Each motor has two cables and needs one of these at each, so 200,000 a year. It seals a 5.5 mm round jacket where it leaves a plastic block, against dust and oil mist at up to 75 °C.

The block is pressed down over the cable onto a flat face. Its slot is an arch of 3.7 mm radius round the cable's axis, which lies 5.5 mm above that face; the sides flare by 1.5 degrees toward the open foot. Under the foot lies a gasket, 1.15 mm thick when squeezed. Along the cable, from the outside: wall from 0 to 2.9 mm, a gap to 4.9, a rib to 6.1, and a metal plate at 6.3. In the gap there is room for a radius of 4.4 mm. The seal must not be drawn out when the cable is tugged.

The block closes from above, so a round grommet would leave the slot's foot open. This one is an arch like the slot, with a flat foot that lies on the gasket. It is moulded in NBR for the oil, along the line of its bore.

Sealing comes from squeeze on both sides. The body has a radius of 3.85 mm in a 3.7 mm slot, and the bore one of 2.6 mm on a 2.75 mm jacket. The rubber is 1.25 mm thick when free and 0.95 mm when fitted, a squeeze of 24%. The flared sides let the block slide down over it without rolling it up.

A flange of 4.3 mm radius, 1.6 mm wide, lies in the 2 mm gap between wall and rib and keeps the grommet from being drawn out. The body runs from 0.2 to 6.2 mm, filling wall and rib without reaching the metal plate.

The model, in CadQuery:

```python
"""Grommet. Drawn free: the block's slot is a little smaller, and squeezes it onto the jacket."""

from math import cos, radians, sin, tan
import cadquery as cq

GASKET_ROOM = 1.15
GRIP_R, GRIP_SQUEEZE, GRIP_FLARE = 3.7, 0.15, 1.5
GROMMET_NOSE, GROMMET_FLANGE, GROMMET_TAIL, GROMMET_FLANGE_R = 3, 1.8, 1.4, 4.3
LEAD_D = 5.5
LEAD_H = 5.5


def polar(r, angle):
    return r * cos(radians(angle)), r * sin(radians(angle))


def slope(height, angle):
    return height * tan(radians(angle))


def arch(r, y, foot=0):
    """An arch round the lead, in the plane across it at y, flared toward its foot."""
    side, drop = polar(r, GRIP_FLARE)
    base = side + slope(LEAD_H + drop - foot, GRIP_FLARE)
    return (
        cq.Workplane("XZ", origin=(0, y, 0))
        .moveTo(-side, LEAD_H + drop)
        .lineTo(-base, foot)
        .lineTo(base, foot)
        .lineTo(side, LEAD_H + drop)
        .threePointArc((0, LEAD_H + r), (-side, LEAD_H + drop))
        .close()
    )


length = GROMMET_NOSE + GROMMET_FLANGE + GROMMET_TAIL
body = arch(GRIP_R + GRIP_SQUEEZE, 0.2, GASKET_ROOM).extrude(-(length - 0.2))
flange = arch(GROMMET_FLANGE_R, GROMMET_NOSE + 0.1, GASKET_ROOM).extrude(-(GROMMET_FLANGE - 0.2))
bore = (
    cq.Workplane("XZ", origin=(0, 0, LEAD_H))
    .circle(LEAD_D / 2 - GRIP_SQUEEZE)
    .extrude(length, both=True)
)

result = body.union(flange).cut(bore)
```
